Low obstacles such as bed feet should meet something soft before they reach a robot's painted bumper. This piece runs along the bumper's face, centred 97 mm above the floor. The face there is a rounded square about the robot's axis: at height 100 mm it reaches 241 mm straight ahead and 254.5 at 45 degrees. Higher up it bulges to 247 mm ahead. The bumper's ends lie 97 mm ahead of the axis on both sides. A rubber rim round the robot's bottom plate, 13 to 38 mm above the floor, reaches 250 mm ahead, and a second rubber rib on the bumper, centred 162 mm up, reaches 254. The piece sees wiping with disinfectant and repeated light knocks at up to 0.8 m/s, and 600 are needed each year.

To touch before the paint does, the strip must stand out beyond the bulge above it. A half-round of 8 mm radius does that: its crest lies about 249 mm ahead, against 247 for the skin. An upright foot meets the rim or the upper rib sooner still, and both are soft too; this strip takes low things that overhang the rim.

It is pressed from white EPDM, which stands up to disinfectant, and moulded to the bumper's curve so that it lies on the face without being forced into shape. Its back follows the skin with 0.1 mm left for adhesive.

The rib covers 63 degrees to each side and ends about 16 mm short of the bumper's edges. Each end runs into a rounded cap of 10 mm radius, 14 mm long. The mould parts along the crest.

The part in build123d (millimetres):

```python
"""Lower rib."""

import math
from functools import cache
from build123d import *

BOND = 0.1  # glue line
BASE_ROWS = [(20, 223, 242), (58, 233.5, 250), (100, 241, 254.5), (160, 246.3, 256), (235, 248.5, 256)]  # height, reach at the sides, reach at the corners
RIB_Z, RIB_R, RIB_SPAN = (162, 97), 8, 63  # heights, radius, degrees to each side
RIB_CAP_R, RIB_CAP_L = 10, 14


def polar(r, angle):
    return r * math.cos(math.radians(angle)), r * math.sin(math.radians(angle))


def contour(points, inset=0.0, closed=False):
    """Lines and arcs through points (x, y, corner radius), moved to their left by inset."""
    spots = [Vector(p[0], p[1]) for p in points]
    ways = [(b - a).normalized() for a, b in zip(spots, spots[1:] + spots[:1])]
    stations = []
    for i, (spot, point) in enumerate(zip(spots, points)):
        before = ways[i - 1] if closed or i else ways[0]
        after = ways[i] if closed or i < len(spots) - 1 else before
        turn = math.atan2(before.cross(after).Z, before.dot(after))
        left = Vector(-before.Y - after.Y, before.X + after.X).normalized()
        apex = spot + left * (inset / math.cos(turn / 2))
        radius = max(point[2] - math.copysign(1, turn) * inset, 0) if len(point) > 2 else 0
        reach = radius * math.tan(abs(turn) / 2)
        crest = apex + left * math.copysign(radius / math.cos(turn / 2) - radius, turn)
        stations.append((apex - before * reach, crest, apex + after * reach))
    edges = []
    for i, (start, crest, end) in enumerate(stations):
        if (end - start).length > 1e-6:
            edges.append(Edge.make_three_point_arc(start, crest, end))
        following = stations[(i + 1) % len(stations)][0]
        if (closed or i < len(stations) - 1) and (following - end).length > 1e-6:
            edges.append(Edge.make_line(end, following))
    return edges


def outline(points, inset=0.0):
    """The face inside points, which run anticlockwise."""
    return Face(Wire(contour(points, inset, closed=True)))


def spun(face):
    """A section (radius, height) turned about Z; its seam lies 100 degrees round from +X."""
    return Solid.revolve(Plane.XZ * face, 360, Axis.Z).rotate(Axis.Z, 100)


def cut(*shapes):
    add(list(shapes), mode=Mode.SUBTRACT)


Z = Vector(0, 0, 1)


def base_plan(z, side, corner):
    """The base's outline at one height: a circle pulled out toward four corners."""
    angles = [135 + 15 * k for k in range(24)]
    points = [Vector(*polar((side + corner) / 2 - (corner - side) / 2 * math.cos(math.radians(4 * a)), a), z) for a in angles]
    return Wire([Edge.make_spline(points, periodic=True, parameters=list(range(25)))])


@cache
def base_skin(inset=0.0):
    return Solid.make_loft([base_plan(z, side - inset, corner - inset) for z, side, corner in BASE_ROWS])


def rib_path(z):
    """The skin's outline at a height, across the front."""
    ring = base_skin() & Face.make_rect(700, 700, Plane.XY.offset(z))
    edge = ring.edges()[0]
    return [edge.closest_points(Edge.make_line((0, 0, z), (*polar(400, 270 + RIB_SPAN * k / 6), z)))[0] for k in range(-6, 7)]


z = RIB_Z[1]

path = Edge.make_spline(rib_path(z))
stations = [(8 + (path.length - 16) * k / 20) / path.length for k in range(21)]
cap = spun(outline([(0, 0), (RIB_CAP_R - 2.5, 0, 5), (RIB_CAP_R, 7, 6), (RIB_CAP_R, RIB_CAP_L, 1.5), (0, RIB_CAP_L)]))
with BuildPart() as rib:
    add(Solid.make_loft([Wire.make_circle(RIB_R, Plane(path @ u, x_dir=(path % u).cross(-Z), z_dir=path % u)) for u in stations]))
    add([Plane(path @ u, x_dir=Z, z_dir=path % u * way) * cap for u, way in ((0, 1), (1, -1))])
    cut(base_skin(-BOND))

result = rib.part
```
